Where a 6.8 mm rubber-jacketed power lead leaves a motor's outlet cover, this part seals the opening and keeps pulls and pushes on the lead away from the soldered wires inside. The opening is an arch through a 1.6 mm plastic wall, with a 4.6 mm radius centred 5.8 mm above a flat gasket and sides that spread 2° down to it; inside, the cover is 11.2 mm high, and its wall leans 1.5° inward toward the roof. The cover is lowered over the part once the lead is in place, the housing runs at about 100 °C, and 5,000 a year are needed.

The seal has to be squeezed on all sides as the cover comes down, so the bush is an arch-shaped plug standing on the gasket. It is 0.2 mm larger than the opening all round the arch. I mould it in FKM for the heat and bond it to the lead's jacket; its 6.5 mm bore also grips the 6.8 mm lead.

A flange inside the wall takes a pull. It is 2 mm thick and 12.2 mm wide, 1.5 mm beyond the opening on each side at the lead's height, and 10.4 mm high, which fits under the cover's roof.

A push is taken by a rim outside, 1.2 mm thick and 1 mm larger than the opening. The neck between them is 1.9 mm long: over the flange's height the 1.6 mm wall leans in by 0.27 mm and so takes up 1.87 mm, and the cover still drops in. Beyond the wall a tapered tail 2.5 mm long supports the lead where it starts to bend.

The part in CadQuery (millimetres):

```python
"""Power bush."""

import math
import cadquery as cq

FRAME = 85
PAD_TOP = FRAME / 2
GASKET_GAP = 1.2
COVER_WALL = 1.6
COVER_RIM = PAD_TOP + GASKET_GAP
POWER_D = 6.8
POWER_Y = 49.5
BUSH_WALL, BUSH_SQUEEZE, BUSH_GRIP, BUSH_TAIL, BUSH_RIM, BUSH_RIM_T = 1.2, 0.2, 0.3, 2.5, 1, 1.2  # the rim lies outside the cover's wall
POWER_FLANGE = (2, 1.5)


def slope(angle):
    return math.tan(math.radians(angle))


def bush_outline(cable_d, cable_y, grow, z=0):
    """A D that stands on the gasket."""
    r, axis = cable_d / 2 + BUSH_WALL + grow, cable_y - COVER_RIM
    foot = r + axis * slope(2)
    return (
        cq.Workplane("XY", origin=(0, 0, z))
        .moveTo(-foot, 0)
        .lineTo(foot, 0)
        .lineTo(r, axis)
        .threePointArc((0, axis + r), (-r, axis))
        .close()
    )


def lead_bush(cable_d, cable_y, flange_t, lip):
    """Bonded to a lead's jacket; its flange takes a pull into the cover's wall, and its rim a push. The lead runs out along +Z, and z = 0 is the wall's inner face; y = 0 stands on the gasket."""
    axis, r = cable_y - COVER_RIM, cable_d / 2 + BUSH_WALL
    outside = COVER_WALL + 0.3
    neck = bush_outline(cable_d, cable_y, BUSH_SQUEEZE).extrude(outside)
    flange = (
        cq.Workplane("XY", origin=(0, 0, -flange_t))
        .box(2 * (r + lip), axis + r, flange_t, centered=(True, False, False))
        .edges("|Z")
        .fillet(0.8)
    )
    rim = bush_outline(cable_d, cable_y, BUSH_RIM, outside).extrude(BUSH_RIM_T)
    tail = cq.Workplane(obj=cq.Solid.makeCone(r, r - 0.3, BUSH_TAIL, cq.Vector(0, axis, outside)))
    return (
        neck.union(flange)
        .union(rim)
        .union(tail)
        .faces("<Z")
        .workplane(origin=(0, axis, -flange_t))
        .hole(cable_d - BUSH_GRIP)
    )


result = lead_bush(POWER_D, POWER_Y, *POWER_FLANGE)
```
